- Joins the rotor bell of a quadcopter's motor to its propeller and runs in two ball bearings.
- Heights are from the arm's top face, on the motor's axis.
- Bearings: 4 mm bore. The upper one's inner ring ends at 11.8 and is 5.6 mm across; the lower one starts at 0.
- Below 0: a hole in the arm, 8 mm across and 6 mm deep.
- Bell: 5.0 mm bore from 13.5 to 16.5.
- Propeller: hub from 16.5 to 24.0, with a 5 mm high M5 lock nut above it.
- Loads: 20 N upward, 0.15 N m, up to 37,000 rpm, and propeller strikes.
- The bell must come off for cleaning without force on the bearings.
- Damp grass and dust.
- 6,000 needed a year.

Because the bell must lift off, the journal slides in both bearings: 3.99 mm in a 4 mm bore. A sliding fit can creep and wear, so the shaft is 420 stainless, turned, hardened, then ground on the journal and press seat in one holding.

A groove 3.2 mm in diameter just below the lower bearing takes an E-clip under a 0.3 mm shim. The thrust bears on the groove's shoulder, less the clip's opening: 20 N / 3.2 mm² = 6 MPa. Shims of other thicknesses set the end float.

Above the upper bearing, a 5.6 mm collar touches its inner ring only. A 7.6 mm flange on top of that supports the bell, whose seat is 5.03 mm for a press fit. The nut clamps hub and bell against this flange, so no clamping force reaches the bearings. The M5 thread starts at 22, inside the hub, and ends at 30, 1 mm above the nut. The top is bored 2.5 mm, 10 mm deep.

CAD program (build123d, mm):

```python
"""Motor shaft."""

from build123d import *

TUBE_TOP = 11.8
CAP_FLOOR = 13.5
SEAT_Z = 16.5
SHAFT_D = 5
SHAFT_TOP = 30
SHAFT_END = -2
SHAFT_BORE = 2.5
SHAFT_BORE_DEEP = 10
JOURNAL_D, PRESS_D = 3.99, 5.03  # the journal slides in both bearings, so the bell lifts off once its clip is out; a press fit in the cap
COLLAR_D, COLLAR_H, FLANGE_D = 5.6, 0.5, 7.6  # the collar bears on the inner ring alone; the nut clamps propeller and cap against the flange
SHIM_T = 0.3
GROOVE_D = 3.2
GROOVE_W = 0.65


def turned(*points):
    """The half section through points (radius, z), to be revolved about z."""
    with BuildSketch(Plane.XZ, mode=Mode.PRIVATE) as section:
        with BuildLine():
            Polyline(*points, close=True)
        make_face()
    return section.sketch


journal, groove = JOURNAL_D / 2, -SHIM_T - GROOVE_W
with BuildPart() as shaft:
    revolve(turned((0, SHAFT_END), (journal - 0.3, SHAFT_END), (journal, SHAFT_END + 0.3), (journal, groove), (GROOVE_D / 2, groove), (GROOVE_D / 2, -SHIM_T), (journal, -SHIM_T), (journal, TUBE_TOP),
                   (COLLAR_D / 2, TUBE_TOP), (COLLAR_D / 2, TUBE_TOP + COLLAR_H), (FLANGE_D / 2, TUBE_TOP + COLLAR_H), (FLANGE_D / 2, CAP_FLOOR),
                   (PRESS_D / 2, CAP_FLOOR), (PRESS_D / 2, SEAT_Z - 0.3), (SHAFT_D / 2, SEAT_Z), (SHAFT_D / 2, SHAFT_TOP - 0.5), (SHAFT_D / 2 - 0.5, SHAFT_TOP),
                   (SHAFT_BORE / 2, SHAFT_TOP), (SHAFT_BORE / 2, SHAFT_TOP - SHAFT_BORE_DEEP), (0, SHAFT_TOP - SHAFT_BORE_DEEP - 0.3 * SHAFT_BORE)), Axis.Z)

result = shaft.part
```
